Holds one vial upright while a needle enters and leaves it. Datum: the middle of the lower edge of the face that takes the air cylinder; y into the block, z up.

- Vial: 12 mm across, 32 mm tall, standing at y 21. At least 8 mm must stay free for fingers.
- Cylinder: 24 mm square, centred at z 12. M3 screws at (-8, z 4) and (8, z 20) enter the block by 8 mm.
- The cylinder's rubber pad, 8 mm across, starts 11.5 mm inside the face and moves 5 mm further.
- From below: two M4 screws at x ±10, y 25, entering 6.5 mm.
- On top: a guard held by an M3 screw at (11.5, 27).
- Pad force about 20 N, needle thrust up to 65 N.
- Ethanol and spilt sample. 60 a year.

The block is 30 x 32 x 24 mm, so its front face backs the whole cylinder. The vial's hole is 12.3 mm across and 22 mm deep, which leaves 10 mm of vial for the fingers and a 2 mm floor. A countersink leads the vial in.

The pad enters by an 8.5 mm cross hole at mid height, which ends in the vial's hole. Drawn back, the pad is 3.3 mm clear. Pushed out, it would pass the vial's wall by 1.3 mm even with the vial at the back of its hole, so it always presses. The far wall, 4.8 mm thick, takes the 20 N.

The M4 threads are 13 mm deep from below and the guard's thread 8 mm from above. They overlap in plan, but 3 mm of metal stays between them.

I mill it from aluminium 6061-T6: the threads hold well, and it can be wiped.

The part in OpenSCAD (millimetres):

```openscad
// Clamp block. The face that takes the air cylinder is the south one, at y = -6,
// so each y here is 6 less than in the brief; x and z are the same.

$fn = 96;

eps = 0.01;

VIAL_HOLE = 12.3;
VIAL_DEPTH = 22;
VIAL_SINK = 0.7;
CLAMP_BLOCK = [-6, 26];
CLAMP_W = 30;
CLAMP_H = 24;
CLAMP_WELL = 15;
CLAMP_SCREWS = [[-10, 19], [10, 19]];
CYLINDER_SCREWS = [[-8, 4], [8, 20]];
GUARD_SCREW = [11.5, 21];

// Bore that opens at z = 0 and runs up to depth
module hole(d, depth) {
    translate([0, 0, -eps])
        cylinder(d = d, h = depth + eps);
}

// Bore into the south face, at x and z
module south_hole(x, z, d, depth) {
    translate([x, CLAMP_BLOCK[0], z])
        rotate([-90, 0, 0])
            hole(d, depth);
}

module plate(size, thickness, radius = 3) {
    linear_extrude(thickness)
        offset(r = radius)
            offset(delta = -radius)
                square(size);
}

// Vial well with a 45 degree countersink, its mouth at z = 0
module vial_well() {
    r = VIAL_HOLE / 2;
    rotate_extrude()
        polygon([
            [0, -VIAL_DEPTH],
            [r, -VIAL_DEPTH],
            [r, -VIAL_SINK],
            [r + VIAL_SINK + eps, eps],
            [0, eps]
        ]);
}

difference() {
    translate([-CLAMP_W / 2, CLAMP_BLOCK[0], 0])
        plate([CLAMP_W, CLAMP_BLOCK[1] - CLAMP_BLOCK[0]], CLAMP_H, 2);

    // vial 12x32
    translate([0, CLAMP_WELL, CLAMP_H])
        vial_well();

    south_hole(0, CLAMP_H / 2, 8.5, CLAMP_WELL - CLAMP_BLOCK[0]);

    for (p = CYLINDER_SCREWS)
        south_hole(p[0], p[1], 3, 11);

    for (p = CLAMP_SCREWS)
        translate(p)
            hole(4, 13);

    translate([GUARD_SCREW[0], GUARD_SCREW[1], CLAMP_H])
        mirror([0, 0, 1])
            hole(3, 8);
}
```
